This rear half closes the hollow head of a toy fighting robot and helps to hold the head on the torso, so it must not work loose when the robot rams or falls over. Heights count from the top of the torso's 1.2 mm wall, whose neck opening is 12.9 mm wide at the joint plane and reaches 5.15 mm behind it; the front half's outline at that plane is 23.6 mm wide, with round ears to 28.6 mm at height 13 and a narrow crest to height 32.3. At height 15 on the centre line a loose plate inside the front half has its rear face 3 mm ahead of the joint plane and lets a 2.2 mm screw pass from behind into a boss of the front half, and 100,000 heads are built a year.

The head does not turn, so it needs no neck bearing. This half carries half of a neck with two flanges that stand out 1.8 mm, one above and one below the torso's wall. Once the torso is closed, the head is trapped without a screw of its own there.

It is an ABS moulding with walls of 1.1 mm, continuing helmet, ears and crest from the front half. Around small hollows the ears would be solid, up to 3.6 mm thick, and so would the fins that rise from them, about 2.5 mm thick; both would show sink marks. The hollows therefore follow the outline of ears and fins from the joint plane, leaving 1.2 mm. Only the fins' tips stay solid, over their last 1.8 mm: they are 2.4 mm wide, which leaves no room between two such walls, and a slight sink may show there.

One screw joins the halves. Its well is 4.7 mm wide and sinks the head out of sight. The well's foot reaches 3 mm past the joint plane and presses on the loose plate, so the same screw clamps that too.

A single screw would let the halves twist. Two tongues, 1 mm thick and 3 mm high, therefore reach 1.5 mm into the front half near its side walls. Their roots run back along this half's side walls, past the hollows, and hold there. The gate is hidden under the neck's flange.

The model, in CadQuery:

```python
"""Head back. The top of the torso's wall is at Z = 110, the joint plane at Y = 0, and the head's rear points to -Y."""

from math import radians, tan
import cadquery as cq

DRAFT, SLIM = 1, 0.6
SHUT_OFF = 4  # the lean of the neck's open lower end, where cavity and core shut on each other
WALL, THIN = 1.2, 1.1
CLEAR = 2.4
WELL = 4.7
WELL_OUT = 7
HELMET_R, HELMET_X, HELMET_Z, BROW_Z, CROWN_Z, CROWN_R = 12.7, 11.8, 115, 127, 139, 8
JAW = [(5, 111), (9, 113.5), (11, 119), (11, 123.2)]
CREST = [(3.8, 132), (2.7, 142.3)]
CREST_BACK = [(11.5, 133), (6, 140.5), (0, 142.3)]
EAR_Z, EAR_R, EAR_X, EAR_FIN = 123, 6, 14.3, [(10.6, 124), (13.4, 124), (13, 136.5), (10.6, 136.5)]
NECK, NECK_Z, EYES_Y, HEAD_SCREW_Z = (6, 5), 110, -3, 125
FORWARD = cq.Vector(0, -1, 0)


def both(half):
    """An outline from its half at +x."""
    return half + [(-x, y) for x, y in reversed(half) if x]


def paired(facets):
    """Facets with their mirror images."""
    return facets + [[(-x, y, z) for x, y, z in corners] for corners in facets]


def ahead(y):
    return [(0, y, 0), (1, y, 0), (0, y, 1)]


def facing_out(corners, inside):
    a, b, c = (cq.Vector(corner) for corner in corners)
    normal = (b - a).cross(c - a).normalized()
    return cq.Plane(a, normal=normal if normal.dot(a - inside) > 0 else normal * -1)


def trim(body, at, normal):
    """Cut off all that lies beyond a plane."""
    return body.cut(cq.Workplane(cq.Plane(at, normal=normal)).rect(400, 400).extrude(200))


def block(outline, facets, wall=0, draft=DRAFT):
    """A convex outline drawn off the joint plane with draft and cut by flat facets. With a wall: the room inside it."""
    points = [cq.Vector(x, 0, z) for x, z in outline]
    middle = sum(points, cq.Vector()) * (1 / len(points))
    sides = [facing_out((a, b, a + FORWARD), middle) for a, b in zip(points, points[1:] + points[:1])]
    sides = [cq.Plane(side.origin, normal=side.zDir + FORWARD * tan(radians(draft))) for side in sides]
    solid = cq.Workplane("XZ", origin=(0, 1 if wall else 0, 125)).rect(100, 100).extrude(50)
    for face in sides + [facing_out(facet, middle) for facet in facets]:
        at = face.origin - face.zDir * wall
        if any((corner.Center() - at).dot(face.zDir) > 0.001 for corner in solid.vertices().vals()):
            solid = trim(solid, at, face.zDir)
    return solid


def even_block(shape, wall=0):
    """A block that is the same left and right."""
    return block(both(shape[0]), paired(shape[1]), wall)


def post(y, d, length):
    """A round post or hole on the head screw's axis that widens along its way."""
    return cq.Solid.makeCone(
        d / 2, d / 2 + length * tan(radians(SLIM)), length, cq.Vector(0, y, HEAD_SCREW_Z), FORWARD
    )


def helmet(wall=0):
    r = HELMET_R - wall
    corner = (r, CROWN_Z - wall - 2)
    section = (
        cq.Sketch()
        .polygon([
            (0, HELMET_Z + wall),
            (r - 1.8, HELMET_Z + wall + 0.6),
            (r, BROW_Z - 4),
            corner,
            (0, CROWN_Z - wall),
            (0, HELMET_Z + wall),
        ])
        .vertices(cq.selectors.NearestToPointSelector((*corner, 0)))
        .fillet(CROWN_R - wall)
    )
    body = cq.Workplane("YZ").placeSketch(section).revolve(360, (0, 0, 0), (0, 1, 0))
    for side in (-1, 1):
        body = trim(body, (side * (HELMET_X - wall), 0, 0), (side, -0.08, 0))
    return trim(body, (0, 0.5 if wall else 0, 125), (0, 1, 0))


def crest(profile, wall=0):
    return even_block((CREST, [[(0, -a[0], a[1]), (1, -a[0], a[1]), (0, -b[0], b[1])] for a, b in zip(profile, profile[1:])]), wall)


def neck(wall=0):
    return even_block(([(NECK[0], NECK_Z - 3.2 - 2 * wall), (NECK[0], HELMET_Z + 4)], [ahead(-NECK[1])]), wall)


def ear_fin(outline, wall=0):
    return block(outline, [[(11, -3.5, 126), (13, -3.2, 126), (11, -2, 136.5)]], wall, draft=3)


def ears_and_neck():  # the ears are centred on the head's parting
    ear = (
        cq.Workplane("XZ")
        .polyline([(10.8, EAR_Z), (10.8, EAR_Z + EAR_R), (12.8, EAR_Z + EAR_R), (EAR_X - 0.3, EAR_Z + EAR_R - 2), (EAR_X, EAR_Z)])
        .close()
        .revolve(360, (0, EAR_Z, 0), (1, EAR_Z, 0))
    )
    body = trim(ear, (0, 0, EAR_Z), (0, 1, 0)).union(ear_fin(EAR_FIN)).mirror("YZ", union=True)
    # The neck, with a flange on each side of the torso's wall
    body = body.union(neck())
    for low, high in ((NECK_Z - 3.2, NECK_Z - WALL - 0.15), (NECK_Z + 0.05, NECK_Z + 1.6)):
        body = body.union(even_block(([(NECK[0] + 1.8, low), (NECK[0] + 1.8, high)], [ahead(-NECK[1] - 1.8)])))
    return trim(body, (0, 0, NECK_Z - 3.2), (0, -tan(radians(SHUT_OFF)), -1))


def ear_hollows():
    """The room in the ears and their fins, a wall inside their outline and open towards the head."""
    r = EAR_R - WALL
    return (
        cq.Workplane("XY", origin=(0, 0, EAR_Z))
        .polyline([(9, 0), (9, r), (12, r), (12.8, 3.6), (EAR_X - WALL, 0)])
        .close()
        .revolve(360, (0, 0, 0), (1, 0, 0))
        # The slanting top keeps a wall under the notch between fin and crown
        .union(ear_fin([(8, 124), *EAR_FIN[1:3], (8, 134.5)], WALL))
        .mirror("YZ", union=True)
    )


NAPE = (JAW, [[(0, -9, 118), (5, -9, 118), (0, -7, 111)], [(5, -9, 118), (11, -3, 119), (5, -7, 111)]])


def head_back_skin():
    return (
        helmet()
        .union(even_block(NAPE))
        .union(crest(CREST_BACK))
        .union(ears_and_neck())
        .cut(post(-EYES_Y - THIN, WELL, 20))
    )


def make_head_back():
    room = (
        helmet(THIN)
        .union(even_block(NAPE, THIN))
        .union(crest(CREST_BACK, THIN))
        .union(neck(THIN))
        .union(ear_hollows())
    )
    within = helmet(THIN / 2)
    part = (
        head_back_skin()
        .cut(room)
        .union(post(-EYES_Y, WELL_OUT, 5))
        .union(within.intersect(post(-EYES_Y, WELL_OUT, 20)))
        .cut(post(-EYES_Y - THIN, WELL, 20))
        .cut(cq.Solid.makeCylinder(CLEAR / 2, 2, cq.Vector(0, -EYES_Y, HEAD_SCREW_Z), FORWARD))
    )
    # Two tongues locate the front half
    widening = 2 * 9 * tan(radians(DRAFT))
    for side in (-1, 1):
        x, z = side * (HELMET_X - THIN - 0.7), BROW_Z + 2.5
        tongue = cq.Workplane("XZ", origin=(x, 1.5, z)).rect(1, 3).extrude(1.5)
        root = (
            cq.Workplane("XZ", origin=(x + side / 2, 0, z))
            .rect(2, 3)
            .workplane(offset=9)
            .rect(2 + widening, 3 + widening)
            .loft()
        )
        part = part.union(tongue).union(root.intersect(within))
    return part


result = make_head_back()
```
